- Carries the three adjustable wheels on one side of a router's vertical slide.
- Datum: the middle axle, on the front face of the 6 mm carriage plate that the block stands on.
- Axles: three M5 bolts, 30 mm apart in a vertical row, running through to nuts in the plate.
- Wheels: their mid-plane must lie 26.5 mm ahead of the plate. Spacer, shim and half a wheel take up 12.5 mm of that.
- Adjustment: each spacer is eccentric, with a 7.04 x 2.5 mm spigot that turns in this block and a throw of 0.6 mm. At the start the throw points vertically.
- Load: 123 N sideways on an end wheel, from 50 N at the collet.
- Room: the plate ends 42.5 mm below the datum; a nut block stands 22.8 mm to the side.
- One per machine, 500 a year.

The wheels' distance sets the thickness: 26.5 - 12.5 = 14 mm. I mill the block from 6061-T6 bar, 20 mm wide and 84 mm long, which keeps it within the plate's lower end and clear of the nut block.

Three 7.1 mm holes are reamed for the spigots, so each eccentric turns with 0.06 mm of play. They sit 0.6 mm above the nominal axles. With the throws vertical the wheels stand at 30 mm pitch, and turning a spacer moves its wheel sideways against the rail.

Two M4 threads, 18 mm above and below the middle, take screws from behind the plate, so the block stays put when a wheel is changed.

The end wheel's load makes 123 x 26.5 = 3,260 N mm at the plate. Over half the block's width that asks 326 N of clamping, which the M4 screws and axle bolts share.

The model, in CadQuery:

```python
"""Eccentric block."""

import cadquery as cq

ECCENTRIC_HOLE = 7.1
ECCENTRIC_THROW = 0.6
Z_WHEEL_PITCH = 30
BLOCK = (20, 84, 14)
BLOCK_R = 3
BLOCK_SCREW = 18  # from its middle
BLOCK_HOLES = {
    ECCENTRIC_HOLE: [(0, k * Z_WHEEL_PITCH + ECCENTRIC_THROW) for k in (-1, 0, 1)],
}
BLOCK_THREADS = [(0, k * BLOCK_SCREW) for k in (-1, 1)]
hole = ECCENTRIC_HOLE

block = (
    cq.Workplane("XY")
    .box(*BLOCK, centered=(True, True, False))
    .edges("|Z")
    .fillet(BLOCK_R)
    .faces(">Z")
    .workplane(origin=(0, 0, BLOCK[2]))
    .pushPoints(BLOCK_HOLES[hole])
    .hole(hole)
    .faces(">Z")
    .workplane(origin=(0, 0, BLOCK[2]))
    .pushPoints(BLOCK_THREADS)
    .hole(4)  # M4
)

result = block
```
